In this bowl a rotor carries 40.6 mm balls round and pushes them out to a column. Heights are from the gear motor's face under the bowl, radii from its shaft, angles anticlockwise from above, as the rotor turns, with the exit at 270°. The motor has a 10 mm boss and M3 holes at x = -8 and 25, y = ±9; it gives 0.5 N m. The rotor has radius 62.5, a ball orbit of 44 and arms from 21 to 38 high. The column's channel, 44.4 wide, starts 85.6 out with its floor at 1.8. An exit cover lies at 46, between 234° and 306°, with screws on radius 73.5 at 240° and 300°. The base's screw bosses end at 56, on radius 78.6 at 90°, 205° and 335°, and the base's wall round them has an inside radius of 81.8 there. The hopper's neck also stands at 56, radius 69.8 to 72.3; its four lugs, 9° wide and 2.4 high, reach in to 67.9 and lock at 45°, 135°, 225° and 315° by a 15° twist. Loaded, it weighs 7 N. We need 20,000 a year.

The bowl ties motor, hopper and exit together, so one ABS moulding holds them all in line.

- The room has radius 65, which leaves the rotor 2.5 mm. The floor is 2 mm thick and so lies 0.2 above the column's, and balls step down, never up.
- The exit is 44 wide and curves away on a 44 mm radius, tangent to the orbit, so a ball leaves without a corner.
- A wall 2 mm thick and 18 high peels balls off the rotor. It ends 1 mm below the arms.
- Four tabs hold the hopper's lugs with 0.1 mm of play. Each has a stop, and two ramps give a click of 0.5 mm. Windows in the flange below the tabs let the mould form them without slides.
- The rim steps down to a seat for the exit cover, with two screw bosses.
- The motor's torque and the push of the balls put about 11 N at most sideways on one of its screws, which the 2 mm floor carries.

The part in build123d (millimetres):

```python
"""Feed bowl. The motor's face lies at z = 40, and its shaft on the z axis."""

import functools
import math
from build123d import *

WALL = 2.5  # thickness of the flange
THIN = 2.0  # thickness of walls, floor and cover seat
RIB_DRAFT = 0.5
SCREW_PILOT = 2.4
SCREW_CLEAR = 3.2
SCREW_BOSS = 5.8
CHANNEL = 44.4  # clear width of the column's channel; the exit is 0.4 narrower
HOPPER_SEAT = 96
LUG_ANGLES = (45, 135, 225, 315)
LUG_SPAN = 9
LUG_H = 2.4
LUG_R = 67.9
LUG_CATCH = 0.5
FLOOR = 42
ORBIT = 44  # radius on which the balls go round
BOWL_R, BOWL_TOP, BOWL_FLANGE_R = 65, 101, 81.4
BOWL_SCREW_R, BOWL_SCREW_ANGLES = 78.6, (90, 205, 335)
EXIT_TURN, EXIT_END, EXIT_SECTOR = 60, -85, (234, 306)
EXIT_CENTRE = (-ORBIT, -2 * ORBIT * math.sin(math.radians(EXIT_TURN)))
ROOF = FLOOR + 44
COVER_R = 78
COVER_SCREW_R = 73.5
COVER_SCREW_ANGLES = (240, 300)
ARM_LOW = 61
ARM_GAP = 1
GEARBOX, GEARBOX_END, GEARBOX_HOLES = (46, 32, 25), 14.5, (33, 18)  # 46 x 32 worm gear motor
CUT = Mode.SUBTRACT


def sin(angle):
    return math.sin(math.radians(angle))


def cos(angle):
    return math.cos(math.radians(angle))


def tan(angle):
    return math.tan(math.radians(angle))


def polar(r, angle, about=(0, 0)):
    return about[0] + r * cos(angle), about[1] + r * sin(angle)


def level(z):
    return Plane.XY.offset(z)


def under(z):
    """The plane at z seen from below: its y is the piece's -y."""
    return Plane((0, 0, z), x_dir=(1, 0, 0), z_dir=(0, 0, -1))


class Post(BasePartObject):
    """A round post or hole along z: d across at z0, and narrower by its draft at z1."""

    def __init__(self, d, z0, z1, draft=RIB_DRAFT, mode=Mode.ADD):
        plane, length = (level if z1 > z0 else under)(z0), abs(z1 - z0)
        solid = Solid.make_cone(d / 2, d / 2 - length * tan(draft), length, plane) if draft else Solid.make_cylinder(d / 2, length, plane)
        super().__init__(solid, mode=mode)


class Slab(BasePartObject):
    """A plan extruded from z0 to z1, and smaller by its draft at z1."""

    def __init__(self, plan, z0, z1, draft=RIB_DRAFT, mode=Mode.ADD):
        plane = (level if z1 > z0 else under)(z0)
        prisms = [Solid.extrude(face.moved(Pos(0, 0, z0)), (0, 0, z1 - z0)) for face in plan.faces()]
        solids = [prism.draft([face for face in prism.faces() if abs(face.normal_at().Z) < 0.5], plane, draft) if draft else prism for prism in prisms]
        super().__init__(Part(solids), mode=mode)


class Span(BaseSketchObject):
    """A rectangle between two corners."""

    def __init__(self, x0, y0, x1, y1, mode=Mode.ADD):
        x0, x1, y0, y1 = *sorted((x0, x1)), *sorted((y0, y1))
        super().__init__(Face(Wire.make_polygon([(x0, y0), (x1, y0), (x1, y1), (x0, y1)])), mode=mode)


class Fan(BaseSketchObject):
    """The part of a ring from radius r0 to r1 that lies between two angles."""

    def __init__(self, r0, r1, a0, a1, about=(0, 0), mode=Mode.ADD):
        outer, inner = ([polar(r, a, about) for a in (a0, (a0 + a1) / 2, a1)] for r in (r1, r0))
        rim = [Edge.make_line(inner[0], outer[0]), Edge.make_three_point_arc(*outer), Edge.make_line(outer[2], inner[2])]
        super().__init__(Face(Wire(rim + [Edge.make_three_point_arc(*inner[::-1])] if r0 else rim)), mode=mode)


BOWL_SCREWS = [polar(BOWL_SCREW_R, a) for a in BOWL_SCREW_ANGLES]
COVER_SCREWS = [polar(COVER_SCREW_R, a) for a in COVER_SCREW_ANGLES]


def exit_plan(more):
    """The ball's way out of the bowl, seen from above."""
    half = CHANNEL / 2 - 0.2 + more
    with BuildSketch() as plan:
        Fan(ORBIT - half, ORBIT + half, 0, EXIT_TURN - 4, EXIT_CENTRE)
        Span(-half, EXIT_END - (0 if more else 2), half, EXIT_CENTRE[1])
    return plan.sketch


def stripper_plan():
    """The wall that peels the balls off the rotor."""
    r = ORBIT + CHANNEL / 2 - 0.2
    with BuildSketch() as plan:
        Fan(r, r + THIN, 11, EXIT_TURN, EXIT_CENTRE)
        Circle(BOWL_R + 0.8, mode=Mode.INTERSECT)
    return plan.sketch


@functools.cache
def bowl_body(more):
    """The room in the bowl and its exit; with more, that much larger all round."""
    top = BOWL_TOP + 2
    way = exit_plan(more)
    with BuildPart() as body:
        Post(2 * (BOWL_R + more), FLOOR - more, top, -RIB_DRAFT)
        Slab(way, FLOOR - more, top, -RIB_DRAFT)
    return body.part


GEARBOX_SCREWS = [(GEARBOX[0] / 2 - GEARBOX_END + i * GEARBOX_HOLES[0] / 2, k * GEARBOX_HOLES[1] / 2) for i in (-1, 1) for k in (-1, 1)]
EXIT_FACE = Plane((0, EXIT_END, ROOF), z_dir=(0, -cos(RIB_DRAFT), -sin(RIB_DRAFT)))
TAB_LOW, TAB_R = HOPPER_SEAT + LUG_H + 0.1, 69.5


def bayonet_windows():
    with BuildSketch() as windows:
        for angle in LUG_ANGLES:
            Fan(BOWL_R + 1.2, TAB_R + 0.3, angle - LUG_SPAN / 2 - 1, angle + LUG_SPAN / 2 + 0.2)
    return windows.sketch


outside, room, windows, stripper = bowl_body(THIN), bowl_body(0), bayonet_windows(), stripper_plan()
with BuildPart() as flange:
    Post(2 * BOWL_FLANGE_R, HOPPER_SEAT - WALL, HOPPER_SEAT, 0)
    with BuildSketch(level(HOPPER_SEAT - WALL)):
        add(windows)
    extrude(amount=WALL, mode=CUT)
    with Locations(*BOWL_SCREWS):
        Post(SCREW_CLEAR, HOPPER_SEAT - WALL, HOPPER_SEAT, 0, CUT)
with BuildPart() as bowl:
    add(outside)
    split(bisect_by=level(HOPPER_SEAT), keep=Keep.BOTTOM)
    add(flange.part)
    Post(2 * (BOWL_R + THIN + 0.48), HOPPER_SEAT - 1, BOWL_TOP)
    with BuildSketch(level(TAB_LOW)):  # bayonet tabs, each with a stop
        for angle in LUG_ANGLES:
            Fan(BOWL_R + 1.2, TAB_R, angle - LUG_SPAN / 2 - 0.7, angle + LUG_SPAN / 2 + 1.7)
    extrude(amount=BOWL_TOP - TAB_LOW)
    with BuildSketch(level(HOPPER_SEAT - 1)):
        for angle in LUG_ANGLES:
            Fan(BOWL_R + 1.2, TAB_R, angle + LUG_SPAN / 2 + 0.2, angle + LUG_SPAN / 2 + 1.7)
    extrude(amount=TAB_LOW - HOPPER_SEAT + 1)
    with BuildSketch(level(HOPPER_SEAT - WALL)):  # two ramps that the lugs click over
        for angle in LUG_ANGLES[::2]:
            crest, foot, tip = angle - LUG_SPAN / 2 - 1.2, BOWL_R + 1.2, LUG_R + LUG_CATCH
            Polygon(polar(foot, crest - 3), polar(tip, crest - 0.25), polar(tip, crest + 0.25), polar(foot, crest + 3), align=None)
    extrude(amount=BOWL_TOP - HOPPER_SEAT + WALL)
    with BuildSketch(level(ROOF)):  # the rim steps down for the exit cover
        Fan(0, 2 * BOWL_FLANGE_R, *EXIT_SECTOR)
    extrude(amount=BOWL_TOP, taper=-RIB_DRAFT, mode=CUT)
    with BuildSketch(level(ROOF - THIN)):
        Fan(BOWL_R + 1, COVER_R, EXIT_SECTOR[0] + 1, EXIT_SECTOR[1] - 1)
    extrude(amount=THIN)
    with Locations(*COVER_SCREWS):
        Post(SCREW_BOSS, ROOF - 1, ROOF - 10)
        Post(SCREW_PILOT, ROOF, ROOF - 10, mode=CUT)
    add(room, mode=CUT)
    split(bisect_by=EXIT_FACE, keep=Keep.BOTTOM)
    Slab(stripper, FLOOR - 1, ARM_LOW - ARM_GAP)
    Post(11, FLOOR - THIN, FLOOR, 0, CUT)  # clears the gearbox's bush
    with Locations(*GEARBOX_SCREWS):
        Post(3.4, FLOOR - THIN, FLOOR, 0, CUT)

result = bowl.part
```
